Two gripper fingers slide in line on this part, each on two rows of 4 mm balls. Datum: middle of the face that lies on the housing; x along the travel, z toward the finger tips.

Requirements:
- Housing below, 60 x 40 mm: M4 bolts at (±26, ±15.5), 4 mm dowels at (16, 13) and (-16, -13), standing 4 mm proud.
- Finger bases 15 mm wide, undersides at z 5.5. Ball centres at y ±8.25, z 9.
- Open, the end plates of the finger bases reach x ±48.3, with ears in the ball tracks.
- An 8 mm lever tip rises into each finger and moves between x ±14.5 and ±25.5. The levers' inner ends rise to about z 0.2 near the middle.
- Jaws may hang down to z 16.5.
- Contact load on a ball: 200 N from gripping, 350 N with outside loads, 400 N if one finger is blocked.
- Greased once; clean air, -10 to 60 °C.
- 2,000 a year.

Balls on small contact patches decide the material: stainless steel 420, hardened to 54 HRC. The shape is a straight bar with a channel, so it is milled from flat bar while soft, then hardened and ground on faces, tracks and dowel holes.

It is 97 mm long, so the ears of the end plates stay in the tracks when the fingers are open. At 12 mm high it stays below the jaws. The channel is 18 mm wide with its floor at z 5, which leaves 0.5 mm under the fingers.

Each track is a gothic arch of 2.12 mm radius, touched at 45 degrees, so it carries load up, down and sideways. A groove between the flanks holds grease. The 400 N case is to be tested for dents.

Two windows, 9 x 20 mm, pass the lever tips with 0.5 mm to spare all round. A relief 1 mm deep underneath clears the levers' inner ends. The bolt heads are sunk 0.4 mm below the top face.

The model, in FreeCAD:

```python
"""Guide. Origin: the middle of the face that lies on the body."""

import math
import FreeCAD as App
import Part
from FreeCAD import Vector

SIDES = (-1, 1)
EDGE = 0.3  # broken edges
ROOT_R = 0.5  # inside corners of hardened pieces
DRILL_POINT = 140
MOUTH = 0.3  # chamfer at a tapped or reamed hole
BODY_T = 40
BODY_L = 67
MOUNT_Y = 13
GUIDE_L, GUIDE_H = 97, 12
WAY_W, WAY_FLOOR = 18, 5  # the channel that the fingers run in
RELIEF_W, RELIEF_DEPTH = 16, 1  # along the underside; it clears the levers' inner ends
WINDOW_W = 9  # for the lever tips
BALL_D = 4
TRACK_Z = 76  # from the housing's far face, which lies BODY_L below the origin
ARCH_R, CONTACT_ANGLE = 0.53 * BALL_D, 45  # gothic arch: a ball touches two flanks of each track, without play
ARCH_LIP_R = 0.2  # where a flank meets the wall
GREASE_W, GREASE_DEPTH = 1.5, 0.3  # the groove between two flanks; its depth counts from the ball
TRACK_MOUTH = 0.5  # lead-in for the balls at both ends of each track
BOLT_X = 26
BOLT_Y = 15.5
BOLT_HOLE_D = 4.5
COUNTERBORE_D, COUNTERBORE_DEPTH, COUNTERBORE_MOUTH = 7.5, 4.4, 0.2
DOWEL_SLIP_D = 4.05
DOWEL_SLIP_DEPTH = 4.5
BOLTS = [(i * BOLT_X, j * BOLT_Y) for i in SIDES for j in SIDES]
DOWELS = [(s * 16, s * MOUNT_Y) for s in SIDES]
TRAVEL = 11
FINGER_T = 15
TRACK_Y = (WAY_W + FINGER_T) / 4
SHAFT_X = 20

UP, DOWN = Vector(0, 0, 1), Vector(0, 0, -1)


def point_length(d):
    """The length of a drill's point."""
    return d / 2 / math.tan(math.radians(DRILL_POINT / 2))


def pilot(d, depth):
    """Diameter and depth of the drilling under a blind reamed hole."""
    return round(d - 0.2, 1), depth + 0.8


def line(a, b):
    return Part.LineSegment(a, b).toShape()


def arc(a, b, c):
    return Part.Arc(a, b, c).toShape()


def prism(edges, way):
    """The solid that a closed outline, its edges in order, sweeps along a vector."""
    return Part.Face(Part.Wire(edges)).extrude(way)


def mouth(d, size, place, way):
    """The countersink that chamfers a hole or track which runs in along way."""
    return Part.makeCone(d / 2 + size, 0, d / 2 + size, place, way)


def blind_hole(d, depth, drill, drilled, place):
    """A hole along +Z: chamfer, full diameter, the drilling under it and the drill's point."""
    bore = Part.makeCylinder(d / 2, depth, place)
    drilling = Part.makeCylinder(drill / 2, drilled, place)
    point = Part.makeCone(drill / 2, 0, point_length(drill), place + Vector(0, 0, drilled))
    return bore.multiFuse([mouth(d, MOUTH, place, UP), drilling, point])


def reamed_hole(d, depth, place):
    return blind_hole(d, depth, *pilot(d, depth), place)


def way_wall(s, height):
    """The outline of one wall of the channel, from the floor to above the guide, with its ball track at that height.
    Each flank's centre lies beyond the ball's, on the line of contact."""
    x = -GUIDE_L
    wall = WAY_W / 2 - TRACK_Y
    beyond = ARCH_R - BALL_D / 2
    arch_u = -beyond * math.cos(math.radians(CONTACT_ANGLE))
    arch_v = -beyond * math.sin(math.radians(CONTACT_ANGLE))
    lip_u = wall + ARCH_LIP_R
    start = math.acos((lip_u - arch_u) / (ARCH_R + ARCH_LIP_R))
    lip_v = arch_v + (ARCH_R + ARCH_LIP_R) * math.sin(start)
    end = math.asin((GREASE_W / 2 - arch_v) / ARCH_R)
    groove_u = BALL_D / 2 + GREASE_DEPTH - ARCH_LIP_R
    groove_v = GREASE_W / 2 - ARCH_LIP_R

    halves, lips, corners = [], [], []
    for f in SIDES:
        def on(u, v, r, angle):
            return Vector(x, s * (TRACK_Y + u + r * math.cos(angle)), height + f * (v + r * math.sin(angle)))

        lip = [on(lip_u, lip_v, ARCH_LIP_R, math.pi + a) for a in (0, start / 2, start)]
        flank = [on(arch_u, arch_v, ARCH_R, a) for a in (start, (start + end) / 2, end)]
        corner = [on(groove_u, groove_v, ARCH_LIP_R, a) for a in (math.pi / 2, math.pi / 4, 0)]
        halves.append([arc(*lip), arc(*flank), line(flank[2], corner[0]), arc(*corner)])
        lips.append(lip[0])
        corners.append(corner[2])
    lower, upper = halves
    track = lower + [line(*corners)] + upper[::-1]

    k = ROOT_R * (1 - math.sqrt(0.5))
    root = [
        Vector(x, s * (WAY_W / 2 - ROOT_R), WAY_FLOOR),
        Vector(x, s * (WAY_W / 2 - k), WAY_FLOOR + k),
        Vector(x, s * WAY_W / 2, WAY_FLOOR + ROOT_R),
    ]
    # its broken edge
    low = Vector(x, s * WAY_W / 2, GUIDE_H - EDGE)
    high = Vector(x, s * (WAY_W / 2 + EDGE), GUIDE_H)
    top = high + UP
    edges = [arc(*root), line(root[2], lips[0])] + track + [line(lips[1], low), line(low, high), line(high, top)]
    return edges, root[0], top


def channel(height):
    left, left_root, left_top = way_wall(-1, height)
    right, right_root, right_top = way_wall(1, height)
    edges = left + [line(left_top, right_top)] + right[::-1] + [line(right_root, left_root)]
    return prism(edges, Vector(2 * GUIDE_L, 0, 0))


def relief():
    x, y, z, r = -GUIDE_L, RELIEF_W / 2, RELIEF_DEPTH, ROOT_R
    k = r * (1 - math.sqrt(0.5))
    edges = [
        line(Vector(x, -y, -z), Vector(x, y, -z)),
        line(Vector(x, y, -z), Vector(x, y, z - r)),
        arc(Vector(x, y, z - r), Vector(x, y - k, z - k), Vector(x, y - r, z)),
        line(Vector(x, y - r, z), Vector(x, -y + r, z)),
        arc(Vector(x, -y + r, z), Vector(x, -y + k, z - k), Vector(x, -y, z - r)),
        line(Vector(x, -y, z - r), Vector(x, -y, -z)),
    ]
    return prism(edges, Vector(2 * GUIDE_L, 0, 0))


def window(x):
    a, r = TRAVEL / 2, WINDOW_W / 2
    edges = [
        line(Vector(x - a, -r, 0), Vector(x + a, -r, 0)),
        arc(Vector(x + a, -r, 0), Vector(x + a + r, 0, 0), Vector(x + a, r, 0)),
        line(Vector(x + a, r, 0), Vector(x - a, r, 0)),
        arc(Vector(x - a, r, 0), Vector(x - a - r, 0, 0), Vector(x - a, -r, 0)),
    ]
    return prism(edges, Vector(0, 0, GUIDE_H))


guide = Part.makeBox(GUIDE_L, BODY_T, GUIDE_H, Vector(-GUIDE_L / 2, -BODY_T / 2, 0))
guide = guide.makeChamfer(2 * EDGE, [e for e in guide.Edges if e.BoundBox.ZLength > GUIDE_H / 2])
guide = guide.makeChamfer(EDGE, [e for e in guide.Edges if e.BoundBox.ZLength < GUIDE_H / 2])

# channel and relief
guide = guide.cut(channel(TRACK_Z - BODY_L))
guide = guide.cut(relief())
for end in SIDES:
    for s in SIDES:
        place = Vector(end * GUIDE_L / 2, s * TRACK_Y, TRACK_Z - BODY_L)
        guide = guide.cut(mouth(BALL_D, TRACK_MOUTH, place, Vector(-end, 0, 0)))

# lever windows
for s in SIDES:
    guide = guide.cut(window(s * SHAFT_X))

for x, y in BOLTS:
    place = Vector(x, y, GUIDE_H)
    guide = guide.cut(Part.makeCylinder(COUNTERBORE_D / 2, COUNTERBORE_DEPTH, place, DOWN))
    guide = guide.cut(Part.makeCylinder(BOLT_HOLE_D / 2, GUIDE_H + 2, Vector(x, y, -1)))
    guide = guide.cut(mouth(COUNTERBORE_D, COUNTERBORE_MOUTH, place, DOWN))

for x, y in DOWELS:
    guide = guide.cut(reamed_hole(DOWEL_SLIP_D, DOWEL_SLIP_DEPTH, Vector(x, y, 0)))

result = guide.removeSplitter()
Part.show(result)
```
